Each of a motor's twelve stator teeth is wound with 120 turns of 0.212 mm wire. We need an end piece that keeps the wire off the steel and holds it in place; one pattern should serve both ends of the tooth. That makes 24 a motor, 144,000 a year.

Datum: the end face of the steel stack and the motor's axis.
- The tooth is 2.4 mm wide, from 9.6 to 15.3 mm from the axis. Inside it is a shoe 3.9 mm wide; outside it is the ring's back.
- The next teeth begin 15° to either side.
- In the slots, 0.05 mm polyimide film wraps each side of the coil and keeps it off the steel. It stands 2 mm out of both ends of the stack.
- At one end a ring-shaped circuit board lies 3.5 mm above the stack. Two 0.4 mm square pins, 4.5 mm long, join it to the coil's ends. They stand 15 mm from the axis, 1.25 mm either side of the middle.
- Stay between radius 9 and 16.3.

The winding runs at about 115 °C.

Wire pull, heat and voltage all meet in this part, so it is injection moulded in flame-retardant, glass-filled PBT.

Two cheeks, 3.5 mm high, hold the coil. The inner one is 5 mm wide and the outer one 7.6 mm, because the slot widens outward; both stay inside the 15° lines. The 0.8 mm bridge between them overhangs the tooth by 0.25 mm a side and keeps wire off the sheets' sharp edges.

Four legs, 1.2 mm long, drop into the slot corners. They locate the part until the coil traps it.

A post 2.7 mm high takes the pins. Its holes are round and 0.5 mm across, so the square pins' corners bite. The wire ends are wrapped in the 0.8 mm left between post and board, while the board rests on the cheek beside them. Cheeks, legs and post have 0.6° of draft.

The part in build123d (millimetres):

```python
"""Insulator. An end of a tooth's coil former: it sits on the stack at z = 0, with short legs in the corners of both slots and a post for two terminal pins."""

from build123d import *

FRAME = 40
DRAFT = 0.6  # degrees, on cheeks, legs and post
TOOTH_W = 2.4
SHOE_W = 3.9
SHOE_X = 9.6
YOKE_X = 15.3
LINER_T, LINER_L, END_T, CHEEK_X, CHEEK_H, CHEEK_IN_W, CHEEK_OUT_W = 0.65, 1.2, 0.8, 14.35, 3.5, 5, 7.6
BRIDGE_LAP = 0.25  # the insulator's bridge overhangs the tooth, and keeps film and wire off the sheets' edges
CHEEK_PAD_T = 0.25  # it thickens the inner cheek over the pole shoe, outside the winding's room
PIN_D = 0.5
PIN_X = 15
PIN_Y = 1.25
PIN_FLOOR = 0.7
PIN_POST_X, PIN_POST_W, PIN_POST_H = 15.75, 4.6, 2.7
BOTTOM = (Align.CENTER, Align.CENTER, Align.MIN)


def round_off(sketch, points, radius):
    """Fillets the corners of the open sketch that lie nearest the points."""
    fillet([sketch.vertices().sort_by_distance((x, y, 0))[0] for x, y in points], radius)


tooth = TOOTH_W / 2
with BuildPart() as insulator:
    with BuildSketch() as cheeks:
        with Locations((SHOE_X, 0)):
            Rectangle(LINER_T, CHEEK_IN_W, align=(Align.MIN, Align.CENTER))
            Rectangle(CHEEK_PAD_T, SHOE_W, align=(Align.MAX, Align.CENTER))
        with Locations((YOKE_X, 0)):
            Rectangle(YOKE_X - CHEEK_X, CHEEK_OUT_W, align=(Align.MAX, Align.CENTER))
    extrude(amount=CHEEK_H, taper=DRAFT)
    with BuildSketch():
        with Locations(((SHOE_X + YOKE_X) / 2, 0)):
            Rectangle(YOKE_X - SHOE_X - LINER_T, 2 * (tooth + BRIDGE_LAP))
    extrude(amount=END_T)
    with BuildSketch() as liners:
        add(cheeks.sketch)
        Rectangle(FRAME, TOOTH_W, mode=Mode.SUBTRACT)
        Rectangle(2 * SHOE_X, FRAME, mode=Mode.SUBTRACT)
        round_off(liners, [(x, side * tooth) for x in (SHOE_X, YOKE_X) for side in (-1, 1)], 0.3)
    extrude(amount=LINER_L, dir=(0, 0, -1), taper=DRAFT)
    with BuildSketch():
        with Locations((PIN_X, 0)):
            Rectangle(PIN_POST_X - PIN_X, PIN_POST_W, align=(Align.MIN, Align.CENTER))
    extrude(amount=PIN_POST_H, taper=DRAFT)
    with Locations((PIN_X, 0, PIN_POST_H)):  # the wire ends are wrapped in this notch; the board rests on the cheek beside it
        Box(3, PIN_POST_W, CHEEK_H, align=BOTTOM, mode=Mode.SUBTRACT)
    with Locations([(PIN_X, side * PIN_Y, PIN_FLOOR) for side in (-1, 1)]):
        Cylinder(PIN_D / 2, PIN_POST_H, align=BOTTOM, mode=Mode.SUBTRACT)

result = insulator.part
```
